The user turns a micrometer by this part and reads thousandths of an inch on it; one turn of the spindle is 0.025 in. It moves along a fixed scale sleeve 13.85 mm across without touching it. Its reading edge must lie 43 mm in front of the rear face of the spindle's 12 mm head. From that face a 5.97 mm spigot runs back another 2.6 mm, with an M4 thread inside, into which a stem with an 8.4 mm flange is tightened to 1.5 N m. Fingers may apply 0.5 N m. The tool must stay under 20 mm wide, and edge and sleeve must read without noticeable parallax. The shop's lathes want 0.8 mm of wall unless cuts are light. 3,000 a year.

Twenty-five divisions on the edge make 0.001 in each. At 14.9 mm across they stand 1.9 mm apart, with every fifth one longer.

The part is turned from 11SMnPb30 bar, engraved and satin chromed. Its 14 mm bore leaves 0.15 mm of play over the sleeve. A bevel 5.3 mm long brings the lines down to about 0.5 mm above the scale. That leaves a 0.45 mm edge, under the shop's 0.8 mm, so the bevel is turned last in light cuts; the wall behind it is 1.3 mm.

The floor is 3 mm thick, 0.4 mm more than the spigot is long, so the stem's flange clamps the floor and not the spigot. About 1,900 N of clamping on the head's outer ring holds over 1 N m.

A diamond knurl 17.5 mm across and 21 mm long gives the fingers their grip.

CAD program (build123d, mm):

```python
"""Thimble. The reading edge lies at x = 0, and the rear face of the spindle's head meets the floor at x = 43. The zero tick lies on top, at +z."""

from math import pi, radians, tan
from build123d import *
from build123d.topology import SkipClean

DIVISIONS = 25
POINT = 0.18  # length of a drill's point, in diameters
KNURL_HELIX, KNURL_FLANK, KNURL_SINK = 30, 40, 0.02  # rolled diamond knurls, DIN 82 RGE
THIMBLE_BORE = 14
TICK_DEPTH = 0.18
TICK_ANGLE = 60
THIMBLE_TICKS = (3, 3, 5, 3, 3)
THIMBLE_D, THIMBLE_L, BEVEL_D, BEVEL_L = 16.6, 46, 14.9, 5.3  # the bevel brings the ticks close to the sleeve, against parallax
GRIP_D, GRIP_L, GRIP_R, GRIP_STARTS, GRIP_DEPTH = 17.5, 21.2, 1.5, 48, 0.2
THIMBLE_DEPTH = 43
PILOT_D = 9
GRIP_X, BEVEL = THIMBLE_L - GRIP_L, (THIMBLE_D - BEVEL_D) / 2 / BEVEL_L
SPIGOT_D = 6


def section(*points):
    return Polygon(*[(x, d / 2) for x, d in points], align=None)


def step(x, *diameters):
    return [(x, d) for d in diameters]


def tick_root(lean):
    """How far aside and how deep a leaning line's root lies, so that it shows in the place and width of an upright one."""
    left, right, upright = (tan(radians(angle)) for angle in (lean - TICK_ANGLE / 2, lean + TICK_ANGLE / 2, TICK_ANGLE / 2))
    depth = TICK_DEPTH * 2 * upright / (right - left)
    return depth * (left + right) / 2, depth


def vee(x, radius, lean=0):
    """Section of an engraved line."""
    half, (aside, depth) = 2 * TICK_DEPTH * tan(radians(TICK_ANGLE / 2)), tick_root(lean)
    with Locations((x + aside, radius - depth)):
        Polygon((0, 0), (half, 2 * TICK_DEPTH), (-half, 2 * TICK_DEPTH), align=None, rotation=lean)


def knurled(blank, d, first, length, starts, depth):
    """The blank with the diamonds that two crossing sets of grooves leave standing."""
    root = d / 2 - depth
    long, wide = pi * d / tan(radians(KNURL_HELIX)) / starts / 2, pi * root / starts
    with BuildPart() as diamond:
        with BuildSketch(Plane.XY.offset(root - KNURL_SINK)):
            Polygon((-long, 0), (0, -wide), (long, 0), (0, wide), align=None)
            offset(amount=-KNURL_SINK, kind=Kind.INTERSECTION)
        extrude(amount=depth, taper=KNURL_FLANK)
    rows = [blank & Pos(first + k * long, 0, 0) * diamond.part for k in range(int(length / long) + 1)]
    core = blank & Cylinder(root, 3 * (first + length), rotation=(0, 90, 90 / starts))
    with SkipClean():
        return core + [row.rotate(Axis.X, (j + k / 2) * 360 / starts) for k, row in enumerate(rows) for j in range(starts)]


THIMBLE_OUTSIDE = [(0, BEVEL_D), (BEVEL_L, THIMBLE_D), (GRIP_X - (GRIP_D - THIMBLE_D) / 2, THIMBLE_D), (GRIP_X, GRIP_D)]

group, division = len(THIMBLE_TICKS), 360 / DIVISIONS
with BuildPart() as thimble:
    with BuildSketch() as half:
        section(*THIMBLE_OUTSIDE, *step(THIMBLE_L, GRIP_D, SPIGOT_D), (THIMBLE_DEPTH + POINT * (PILOT_D - SPIGOT_D), SPIGOT_D),
                *step(THIMBLE_DEPTH, PILOT_D, THIMBLE_BORE), (0, THIMBLE_BORE))
        fillet(half.vertices().sort_by_distance((THIMBLE_L, GRIP_D / 2))[0], GRIP_R)
    revolve(axis=Axis.X)
    for k in range(DIVISIONS):  # each five ticks are cut from one side, so their flanks lean
        plane = Plane.YZ.rotated(((k - group // 2) * division, 0, 0))
        with BuildSketch(plane):
            vee(0, BEVEL_D / 2, lean=(group // 2 - k % group) * division)
        extrude(amount=THIMBLE_TICKS[k % group], dir=plane.z_dir + plane.y_dir * BEVEL, mode=Mode.SUBTRACT)

result = knurled(thimble.part, GRIP_D, GRIP_X, GRIP_L, GRIP_STARTS, GRIP_DEPTH)
```
